A lidar and a camera, about 8 kg with their mounting, need a post at the front of a yard tractor. From the top of its 240 mm square base plate, the lidar must look over a second lidar beside the post whose top is 367 mm up, and the sensors, which stand 200 tall on a mounting 25 thick, may reach 1,100; two 6 mm leads run down through the post and out by a 40 mm hole in the base. Someone may grab the head with 1 kN, which must not bend the post for good, the lidar's aim should stay within 0.05° meanwhile, and 40 are needed a year for outdoor use.

Stock square tube is enough: S235, 100 × 100 × 5 mm with 10 mm corners, sawn to 515, welded to its base and then painted against rust. It hides the leads, and its flat ends make plain weld seams.

At 515 long, the sensors stand on their mounting at 540, which is 173 above the neighbour's top. They end at 740, far below the limit. A longer post would only magnify shaking.

Aim decides the section. A pull of 1 kN at the sensors' top, 225 above the tube, tilts the tube's end by 1,000 × 515 × (515 / 2 + 225) / (210,000 × 2.71 million) = 0.00044 rad, or 0.025°. An 80 mm tube with the same wall would tilt twice as much and just miss the limit. Stress is no issue: 740 N m on 54 cm³ gives 14 MPa. The tube has no holes, so no water gets in through its sides.

CAD program (build123d, mm):

```python
"""Front mast."""

from functools import cache
from build123d import *

FRONT_MAST = (100, 515)
MAST_WALL = 5
TUBE_R = 10


def box_tube(size, wall, radius, length, plane=Plane.XY, both=False):
    with BuildSketch(plane) as section:
        RectangleRounded(*size, radius)
        RectangleRounded(size[0] - 2 * wall, size[1] - 2 * wall, radius - wall, mode=Mode.SUBTRACT)
    extrude(section.sketch, length, both=both)


@cache
def make_front_mast():
    with BuildPart() as part:
        box_tube((FRONT_MAST[0],) * 2, MAST_WALL, TUBE_R, FRONT_MAST[1])
    return part.part


result = make_front_mast()
```
